- Supports the wires near the rear of a sliding refrigerator shelf, and stops the shelf from being pulled right out.
- Datum: shelf middle, underside of its frame. The bar stands 14 mm ahead of the rear rod's axis, between side rods 451.7 mm apart.
- Wires lie 6 mm up; the outermost, 2.5 mm thick, are at ±209 mm.
- The frame slides on ribs whose tips are 433 mm apart at the bar. This piece must not rub on the ribs' tops.
- Fixed pegs, about 5.3 mm thick, end at ±212.9 mm, 190 mm ahead of the bar. Their centres are 6 mm below the datum and 26 mm above it.
- The shelf must stop after 185 mm, also when it tips and its rear rises about 9 mm. Lifted 5 mm, it must pass between the pegs.
- Load: 70 N, spread along the bar.
- 36,000 a year.

One flat piece on edge can carry the wires and meet both rows of pegs, so the bar is stamped from 4 mm S355, welded in and powder coated with the shelf.

- **Keel.** Between ±215 mm the bar reaches 6 mm below the frame. It hangs between the rib tips and overlaps each peg by 2.1 mm. Lifted 5 mm, it clears the pegs' tops by about 2.4 mm.
- **Ears.** A tipped shelf lifts its keel over the lower pegs. Two ears, whose tops are 16 mm above the datum, then rise to about 25 mm and meet the upper pegs, whose undersides are at 23.4 mm. In a 5 mm lift they reach only 21 mm and pass.
- **Ear position.** They start at 210.5 mm, 0.25 mm outside the last wire.
- **Ends.** Beyond the keel the underside is raised 0.5 mm, so the bar does not rub on the ribs.
- **Stiffness.** On edge, 4 × 12 mm gives 576 mm⁴, five times a 6 mm square bar. That relieves the rear rod.

The model, in FreeCAD:

```python
"""Rear cross bar. A flat on edge, which relieves the shelf's rear rod. Its keel meets the pull-out stops; if the shelf tips, its ears meet those above"""

import math
import FreeCAD as App
import Part
from FreeCAD import Vector

LINER_HALF = 241
SIDE_DRAFT = 1.05
ROD_D = 6
SHELF_INSET = 4.5
CROSS_BAR_YS = (145, 280, 415)
KEEL_T, KEEL_DROP, KEEL_HALF, EAR_X, EAR_H = 4, 6, 215, 210.5, 16


def tan(degrees):
    return math.tan(math.radians(degrees))


def both(half):
    """A symmetric outline from its right half."""
    return half + [(-x, z) for x, z in reversed(half)]


def wall_x(y):
    return LINER_HALF - y * tan(SIDE_DRAFT)


def cross_bar_half(y):
    return round(wall_x(y + ROD_D / 2) - SHELF_INSET - ROD_D / 2, 2)


half = cross_bar_half(CROSS_BAR_YS[2] + (KEEL_T - ROD_D) / 2)
outline = both([(KEEL_HALF, -KEEL_DROP), (KEEL_HALF, 0.5), (half, 0.5), (half, ROD_D),
                (KEEL_HALF, ROD_D), (KEEL_HALF, EAR_H), (EAR_X, EAR_H), (EAR_X, ROD_D)])
points = [Vector(x, -KEEL_T / 2, z) for x, z in outline]
bar = Part.Face(Part.makePolygon(points + points[:1])).extrude(Vector(0, KEEL_T, 0))

# Round every corner of the outline except those at the bar's two ends
corners = [e for e in bar.Edges
           if abs(e.CenterOfMass.y) < 0.01 and abs(e.CenterOfMass.x) < half - 1]
result = bar.makeFillet(1, corners)
Part.show(result)
```
